- Closes one end of a scrubbing hood, but for the rear corner, and carries the roller's free end. Cleaners pull it off by hand to change the roller.
- A fixed plate closes that corner. Its front edge is an arc of radius 102.5 about the tyre's centre, taken with the hood raised.
- Datum: roller axis, in the hood's end plane; x forward, y up, z outward.
- The hood's inner faces lie at y 41 (top) and x 40 (front). M4 threads at (18, 38) and (37, −15).
- Bearing 608 (8 × 22 × 7), from z −8 to −1. The roller's end has a recess 33 across, from z −3 to −12.
- A tyre of radius 100 stands outside. With the hood raised its centre is at (−132, 43), and the cap must come out past it. The wheel's outer face is at z 72.
- Load: up to 37 N on the bearing, at 1,000 rpm.
- Wet, with detergent. 2,000 needed yearly.

A cleaner must get hold of this cap beside a wheel whose face stands 72 further out. So a pull tab 24 high grows from the plate and ends at 70, 2 inside the wheel's face. It is 4.4 thick at the plate and 3.1 at the tip, with a rib behind it along nearly its whole length.

A longer tab would be easier to grasp, but a hazard. The machine drives itself, and a tab that ended at 88, 16 outside the wheel, would be its widest point, at toe height: it would strike feet and door frames that the wheel clears. At 70 the tab adds nothing to the machine's width. It stands 45 clear of the tyre's tread, so fingers still reach it there.

Tab, plate and bearing seat in one piece mean injection moulding. Glass-filled PA6 is stiff enough for the tab and for the seat. The plate is 3 thick. Its rear edge is an arc of radius 103 about the tyre's centre, so it passes with 3 to spare.

A moulded bore is not round enough to press a bearing into. Six small ribs centre the outer ring, six pads set its depth, and adhesive fills the gaps between. The boss round it is 28.4 across and fits the roller's recess. Two lips drop behind the hood's top and front walls and stop the cap upward and forward, the ways the floor pushes the turning roller. Downward and rearward only the two screws locate it, with 0.25 of play; with the hood raised they also bear the roller's weight.

CAD program (build123d, mm):

```python
"""Idler cap. x forward from the brush axis, y up, z out to the right."""

import math
from build123d import *

WALL = 3
CLEAR = {3: 3.4, 4: 4.5, 5: 5.5, 6: 6.6}
WHEEL_D = 200
WHEEL_Y = 40
AXLE_Z = WHEEL_D / 2
BRUSH_D, BRUSH_Y = 70, 172
BRUSH_Z = BRUSH_D / 2
DECK_FRONT = 215
DECK_HEM = 12
DECK_TOP = 79
END_PLATE = 3
DECK_RIDGE = (112, DECK_TOP)
SCREW_PORTS = [(190, 73, 225), (209, 20, 135), (95, 57, -50), (118, 73, -90)]  # y, z, the way the port opens
THUMB_PORTS = SCREW_PORTS[:2]
LIFT = 22
TYRE_AT, TYRE_ROOM = (WHEEL_Y, AXLE_Z - LIFT), WHEEL_D / 2 + 3  # the wheel as the raised deck meets it: cap and roller draw out past it at any lift
Z = Vector(0, 0, 1)


def cut(*tools):
    add(list(tools), mode=Mode.SUBTRACT)


def rod(start, way, d, length, end_d=None):
    """A cylinder, or a cone that ends at end_d."""
    plane = Plane(Vector(start), z_dir=way)
    return Solid.make_cone(d / 2, end_d / 2, length, plane) if end_d else Solid.make_cylinder(d / 2, length, plane)


def pad(x, y, width, depth, z0, z1, draft=1.0, radius=0.0):
    """A rib, pad or pocket that is width x depth at z0 and narrows toward z1."""
    loss = abs(z1 - z0) * math.tan(math.radians(draft))
    with BuildPart() as part:
        for z, less in ((z0, 0), (z1, loss)):
            with BuildSketch(Plane((x, y, z))):
                if radius:
                    RectangleRounded(width - 2 * less, depth - 2 * less, radius - less)
                else:
                    Rectangle(width - 2 * less, depth - 2 * less)
        loft(ruled=True)
    return part.part


def turned(outline):
    with BuildPart() as part:
        with BuildSketch(Plane.XZ):
            Polygon(*outline, align=None)
        revolve(axis=Axis.Z)
    return part.part


def prism(plane, corners, start, end, radius=0.0):
    """An outline on a plane, extruded between two distances along its normal."""
    with BuildPart() as part:
        with BuildSketch(plane.offset(start)) as sketch:
            Polygon(*corners, align=None)
            if radius:
                fillet(sketch.vertices(), radius)
        extrude(amount=end - start, dir=plane.z_dir)
    return part.part


def inside_corners(builder, *levels, longer=0):
    """The sharp inside edges of the piece so far: all, or those that lie level at these heights."""
    sides = {}
    for face in builder.faces():
        for edge in face.edges():
            sides.setdefault(edge, []).append(face)

    def wanted(edge):
        return edge.length > longer and (not levels or any(all(abs((edge @ t).Z - z) < 0.02 for t in (0, 0.5)) for z in levels))

    def hollow(edge, faces):
        first, second = (face.normal_at(edge @ 0.5) for face in faces)
        return first.cross(second).dot(edge % 0.5) < -0.4

    return ShapeList(edge for edge, faces in sides.items() if len(faces) == 2 and wanted(edge) and hollow(edge, faces))


def circle(radius, count, first=0.0, centre=(0, 0)):
    turns = [math.radians(first + 360 * k / count) for k in range(count)]
    return [(centre[0] + radius * math.cos(a), centre[1] + radius * math.sin(a)) for a in turns]


PULL_TAB = (16, -10, 24, 70)  # its centre from the brush axis, x forward and y up; height, length: it ends 2 inside the wheel's face

rear, front, bottom, top = DECK_RIDGE[0] - BRUSH_Y, DECK_FRONT - BRUSH_Y, DECK_HEM - BRUSH_Z, DECK_TOP - BRUSH_Z + 1
x, y, height, length = PULL_TAB
with BuildPart() as part:
    add(pad((rear + front) / 2, (top + bottom) / 2, front - rear + 2, top - bottom, 0, END_PLATE, 1, 4))
    cut(rod((TYRE_AT[0] - BRUSH_Y, TYRE_AT[1] - BRUSH_Z, 0), Z, 2 * TYRE_ROOM, END_PLATE, 2 * TYRE_ROOM + 0.1))
    with BuildPart() as tab:
        add(pad(x, y, 4.4, height, 1, length, 0.55))
        fillet(tab.edges().group_by(Axis.Z)[-1].filter_by(Axis.X), 7)
    add(prism(Plane.XZ, [(x - 12, 1), (x, 1), (x, length - 4), (x - 6, length - 10)], -y - 1.2, -y + 1.2) & pad(x, y, 60, 2.4, 1, length, 0.5))
    add(rod((0, 0, 0), -Z, 28.4, 8, 28))
    cut(turned([(0, -8), (11.5, -8), (11.15, -7.6), (11.05, 0), (0, 0)]))  # seat for a 608
    fillet(inside_corners(part, longer=2), 0.9)  # all that there is room for under tab and bearing
    add([pad(10.5, 0, 3, 4, 0, -1, 5).rotate(Axis.Z, 60 * k) for k in range(6)])  # its outer ring stops on these
    add([rod((x, y, 0), -Z, 2, 7, 1.9) for x, y in circle(11.95, 6)])  # ribs that centre it
    cut(*[rod((y - BRUSH_Y, z - BRUSH_Z, 0), Z, CLEAR[4], END_PLATE) for y, z, _ in THUMB_PORTS])
    add([pad(-8, DECK_TOP - WALL - BRUSH_Z - 1.3, 36, 2.4, 0, -4, 5), pad(front - WALL - 1.3, 18, 2.4, 16, 0, -4, 5)])  # lips that locate it in the hood

result = part.part
```
